The battery of a delivery robot hangs in an opening of its bottom plate and is changed from below. This part carries it. Datum: battery centre, on the plate's underside; y forward.
- Battery: 140 x 200 x 146 mm (x, y, z), 6 kg, on a foam pad 56 mm wide; allow 3 g in bumps.
- Plate opening: 148 mm wide, from y −111 to +102. Narrower bays run on to y −185 behind and y +124 in front.
- The plate has M4 threads at x ±84, y ±68, for screws with 7.6 mm heads.
- A strap over the battery has feet 56 mm wide that end at y ±121, with holes at x ±17, y ±113 for M4 screws.
- One person must be able to take the battery out without removing the four plate screws. A separate lid, with its front edge at y −122, must keep it from coming loose.
- Nothing may hang more than 8 mm below the plate.
- Hands reach in here. 2,000 a year.

Keyholes answer the one-person battery change. With the screws slackened, the tray slides back 9 mm until their heads pass through 8.5 mm holes. The floor ends at y −121, 1 mm from the lid, so it can't slide off while the lid is on.

It is one piece of 3 mm DC01, laser-cut and bent, tumbled because hands meet its edges, and zinc plated. The floor lies under the plate, and four wings reach out to the screws. With tray and strap, 7.3 kg hang on the screws. At 3 g each screw takes about 54 N, 19 mm from the wing's root: 1026 N mm/48 mm³ = 21 MPa.

Two bent lips rise through the opening and guide the battery's sides. They are 141 mm apart inside and 147 mm over all, which leaves 0.5 mm a side to battery and plate. They are 84 mm long, so that they end short of the wings. The strap's four M4 threads are tapped straight into the sheet.

CAD program (build123d, mm):

```python
"""Battery tray. It hangs by keyholes on its slackened screws, and slides back off them only when the plug lid is away.
Here z = 0 is the underside of its floor, 3 mm below the plate's underside."""

import math
from build123d import *

CLEAR = {3: 3.4, 4: 4.5, 5: 5.5, 6: 6.6}  # ISO 273 medium clearance holes
STEEL_T = 3
BATTERY = (140, 200, 146)
STRAP_SCREW = (17, 113)
STRAP_END = 121
HATCH_SCREW = (84, 68)
HATCH_WING = (190, 32)
HATCH_SLIDE = 9
KEYHOLE_D = 8.5
LIP_L = 84
CUT = Mode.SUBTRACT


def four(*points):
    return [(sx * p[0], sy * p[1], *p[2:]) for sy in (-1, 1) for sx in (-1, 1) for p in points]


def rounded(corners, grow=0):
    """A polygon of (x, y, radius), anticlockwise, grown all round."""
    moved = []
    for before, (x, y, r), after in zip(corners[-1:] + corners, corners, corners[1:] + corners[:1]):
        a, b = Vector(x - before[0], y - before[1]).normalized(), Vector(after[0] - x, after[1] - y).normalized()
        out = Vector(a.Y + b.Y, -a.X - b.X) / (1 + a.dot(b))
        moved.append((Vector(x, y) + out * grow, r and r + grow * math.copysign(1, a.cross(b).Z)))
    with BuildSketch() as sketch:
        Polygon(*[p for p, _ in moved], align=None)
        for p, r in moved:
            if r:
                fillet(sketch.vertices().sort_by_distance(p)[0], r)
    return sketch.sketch


def strip(points, t):
    """The section of a sheet bent at an inner radius of t; the metal lies to the left of the line."""
    ways = [(Vector(b) - Vector(a)).normalized() for a, b in zip(points, points[1:])]
    near, far = [], []
    for p, a, b in zip(points, ways[:1] + ways, ways + ways[-1:]):
        q, turn = Vector(p) + Vector(-a.Y - b.Y, a.X + b.X) * (t / (1 + a.dot(b))), a.cross(b).Z
        radii = (0, 0) if abs(turn) < 1e-9 else (2 * t, t) if turn > 0 else (t, 2 * t)
        near.append((*p, radii[0]))
        far.append((q.X, q.Y, radii[1]))
    return rounded(near + far[::-1])


BATTERY_LIP = (BATTERY[0] / 2 + 0.5 + STEEL_T, 24)
BATTERY_TRAY_LINE = [(-BATTERY_LIP[0], BATTERY_LIP[1]), (-BATTERY_LIP[0], 0), (BATTERY_LIP[0], 0), BATTERY_LIP]

with BuildPart() as tray:
    extrude(Plane.XZ * strip(BATTERY_TRAY_LINE, STEEL_T), amount=LIP_L / 2, both=True)
    with BuildSketch():
        RectangleRounded(BATTERY[0] - 10, 2 * STRAP_END, 4)
        with Locations((0, HATCH_SLIDE / 2)):
            with GridLocations(1, 2 * HATCH_SCREW[1], 1, 2):
                RectangleRounded(*HATCH_WING, 4)
            with Locations(*four(HATCH_SCREW)):
                SlotCenterToCenter(HATCH_SLIDE, CLEAR[4], rotation=90, mode=CUT)
                with Locations((0, HATCH_SLIDE / 2)):
                    Circle(KEYHOLE_D / 2, mode=CUT)
        with Locations(*four(STRAP_SCREW)):
            Circle(4 / 2, mode=CUT)
    extrude(amount=STEEL_T)

result = tray.part
```
